A tyre valve core seals against its stem with one ring, pushed straight into a cone by the screw thread.

- Seat of the ring: a groove 3.4 mm in diameter and 1.8 mm long on a brass barrel. Its lower shoulder is 3.7 mm across, and the ring has to go on over it. Its upper shoulder is 4.42 mm across.
- Stem: cone of 16 to 18 degrees included, narrowing downwards. When home, the cone is 4.42 mm across at the upper shoulder, where metal meets metal.
- On the way in, the ring passes thread crests 4.57 mm across.
- Thrust up to 580 N, shared with the metal stop. It must yield enough for that stop to land.
- Holds 14 bar from -40 to 100 °C, in water and road salt, and comes out with the core.
- Quantity: 20 million a year.

The ring has to slide into the cone, yield there and stand 100 °C, which suits PTFE. PTFE can't be injection moulded, so rings are parted from extruded tube. A tube bore of 3.1 stretches 19% over the 3.7 shoulder and shrinks back onto the 3.4 groove, and a die then sizes the outside.

The finished ring fills the groove's 1.8 length. Its widest point is 4.5, which clears the thread crests by 0.035 a side. Below that, an 18 degree cone 1.05 long runs down to about 4.17, so it meets the stem over a band and not on an edge. Above, it eases to 4.42, flush with the shoulder. Both corners of the cone are rounded 0.2.

When the metal stop lands, the cone is about 0.3 smaller than the ring at its widest point. That squeeze makes the seal. About 3 mm³ of PTFE must flow away downwards, which needs a test.

The part in OpenSCAD (millimetres):

```openscad
// Gasket.

$fn = 96;

land_l = 1.8;
land_d = 3.4;  // the gasket's seat
bead_d = 4.42;
gasket_d = 4.5;  // passes the crests of the stem's 5V1 thread
gasket_cone_l = 1.05;
gasket_r = 0.2;
gasket_cone = 18;  // wedges into the 16 to 18 degree cone of the standard core chamber

small_d = gasket_d - 2 * gasket_cone_l * tan(gasket_cone / 2);

function unit(v) = v / norm(v);

// Arc of radius r that rounds the convex corner p between a and b, counterclockwise.
function fillet(a, p, b, r, steps = 24) =
    let (
        u = unit(a - p),
        v = unit(b - p),
        h = acos(u * v) / 2,
        c = p + unit(u + v) * r / sin(h),
        t = p + u * r / tan(h) - c,
        start = atan2(t[1], t[0])
    )
    [for (i = [0 : steps])
        let (angle = start + (180 - 2 * h) * i / steps)
        c + r * [cos(angle), sin(angle)]];

module section() {
    seat_bottom = [land_d / 2, 0];
    small_end = [small_d / 2, 0];
    crest = [gasket_d / 2, gasket_cone_l];
    bead = [bead_d / 2, land_l];
    seat_top = [land_d / 2, land_l];

    polygon(concat(
        [seat_bottom],
        fillet(seat_bottom, small_end, crest, gasket_r),
        fillet(small_end, crest, bead, gasket_r),
        [bead, seat_top]
    ));
}

module gasket() {
    rotate_extrude() section();
}

gasket();
```
